A rover arm's wrist hangs from a 10 mm hinge pin by a pair of these, one on each side of the forearm's end. The pin lies 32 mm above a stainless base plate, and the hand's axis meets that plate 12 mm ahead of the pin. The plate runs from 44 mm ahead of the pin to 18 mm behind it. The actuator that tilts the wrist pulls 33 mm to one side, so when it stalls the nearer ear takes up to 3.5 kN, in any direction in its own plane. The pair must share one true axis. Two a year.

The load lies in the ear's own plane, so a flat plate does the job: 4 mm stainless 304, laser-cut and welded to the base by its edge.

The top is round, 12 mm in radius about the pin. With 3.5 kN the pin presses on 10 × 4 mm with 88 MPa, and the metal beside the hole sees 63 MPa.

From there the sides run out to a foot 40 mm long, from 30 mm ahead of the pin to 10 mm behind it. That centres the foot close to the hand's axis. If the whole load acts along the plate, the foot bends with 3.5 kN × 32 mm = 112 N m, or about 105 MPa.

Welding would spoil a finished hole, so the pair is reamed in line afterwards. A hole laser-cut at 10 mm would leave the reamer nothing to cut, so it is cut at 9 mm. Once the ears are welded, both holes are opened up and reamed to 10 mm in one setting.

The model, in OpenSCAD:

```openscad
// Wrist ear.

$fn = 96;

PLATE = 4;

PIN_D = 10;
REAM = 1;  // left in the laser-cut hole; the welded pair is opened up and reamed in line to PIN_D
WRIST_TOP = -32;
eps = 0.01;

// The outline of a lug: round about the origin, running out to a foot from a to b.
module eyed(radius, a, b) {
    hull() {
        circle(radius);
        polygon([[0, 0], a, b]);
    }
}

difference() {
    linear_extrude(PLATE)
        eyed(12, [-30, WRIST_TOP], [10, WRIST_TOP]);
    translate([0, 0, -eps])
        cylinder(d = PIN_D - REAM, h = PLATE + 2 * eps);
}
```
